- Closes the top of a microplate magazine: it ties two separate side walls together and forms the mouth through which plates are lowered by hand.
- Datum: the shaft's centre, on the walls' top ends.
- Plates measure 127.76 × 85.48 mm; the mouth is a nest of 128.6 × 86.4 mm.
- The walls' outline is 145 × 108 mm with 8 mm corner radii. Each wall has two open ports for M3 screws, at x ±52, y ±50 mm.
- Two clear panes, 95.2 mm wide, stand between y 49.75 and 51.75 mm on both long sides. They end 5.5 mm above the walls and must slide up and out, pulled by the fingers.
- Wiped with detergent and 70% ethanol.
- 400 a year, without press tools.

Two loose walls need one flat piece that fixes their distance, so this is a 3 mm aluminium plate on four M3 screws. At 400 a year it is laser-cut; the lead-in is milled afterwards, then it is powder-coated.

The opening leaves 0.42 mm a side along the plate and 0.46 mm across it. A 1.5 mm chamfer round its top edge takes in a plate that is up to 1.9 mm off.

The panes pass through notches 96 mm wide that are open to the outside. A closed slot would leave a strip only about 2 mm wide beyond the pane. The panes end 2.5 mm above the frame, and a 24 mm wide recess behind each lets a fingertip reach its inner face. There the bar beside the mouth narrows from 6.3 to 3.3 mm, and to 1.8 mm at the top of the chamfer.

The model, in build123d:

```python
"""Top frame."""

from build123d import *

MAG_X = 72.5
MAG_Y = 54
MAG_R = 8
WALL = 2
GUIDE_X = 64.3
GUIDE_Y = 43.2
TOP_T = 3
LEAD_IN = 1.5
PORT_X = 52
PORT_Y = 50
GROOVE_X = 48
GROOVE_W = 2.5
PORTS = [(x, y) for y in (-PORT_Y, PORT_Y) for x in (-PORT_X, PORT_X)]
GROOVE_Y = MAG_Y - WALL - GROOVE_W
FACING = {"+z": Rot(0, 0, 0), "-z": Rot(180, 0, 0), "-y": Rot(90, 0, 0), "+y": Rot(-90, 0, 0), "+x": Rot(0, 90, 0), "-x": Rot(0, -90, 0)}
CUT = Mode.SUBTRACT


def spots(points, level=0, out="+z"):
    """Places on the face that looks toward `out` at that level; the points give the other two axes."""
    k = "xyz".index(out[1])
    return [Pos(*p[:k], level, *p[k:]) * FACING[out] for p in points]


def column(ys, x=0):
    return [(x, y) for y in ys]


def both(size):
    return -size, size


def drill(places, d, depth):
    with Locations(*places):
        Cylinder(d / 2, depth, align=(Align.CENTER, Align.CENTER, Align.MAX), mode=CUT)


with BuildPart() as frame:
    with BuildSketch():
        RectangleRounded(2 * MAG_X, 2 * MAG_Y, MAG_R)
        RectangleRounded(2 * GUIDE_X, 2 * GUIDE_Y, 1.5, mode=CUT)
        with Locations(*column(both(GROOVE_Y + 5))):        # the panes pass
            RectangleRounded(2 * GROOVE_X, 10, 0.5, mode=CUT)
            RectangleRounded(24, 16, 2, mode=CUT)           # for a fingertip
    extrude(amount=TOP_T)
    chamfer(frame.faces().sort_by(Axis.Z)[-1].inner_wires()[0].edges(), LEAD_IN)
    drill(spots(PORTS, TOP_T), 3.4, TOP_T)

result = frame.part
```
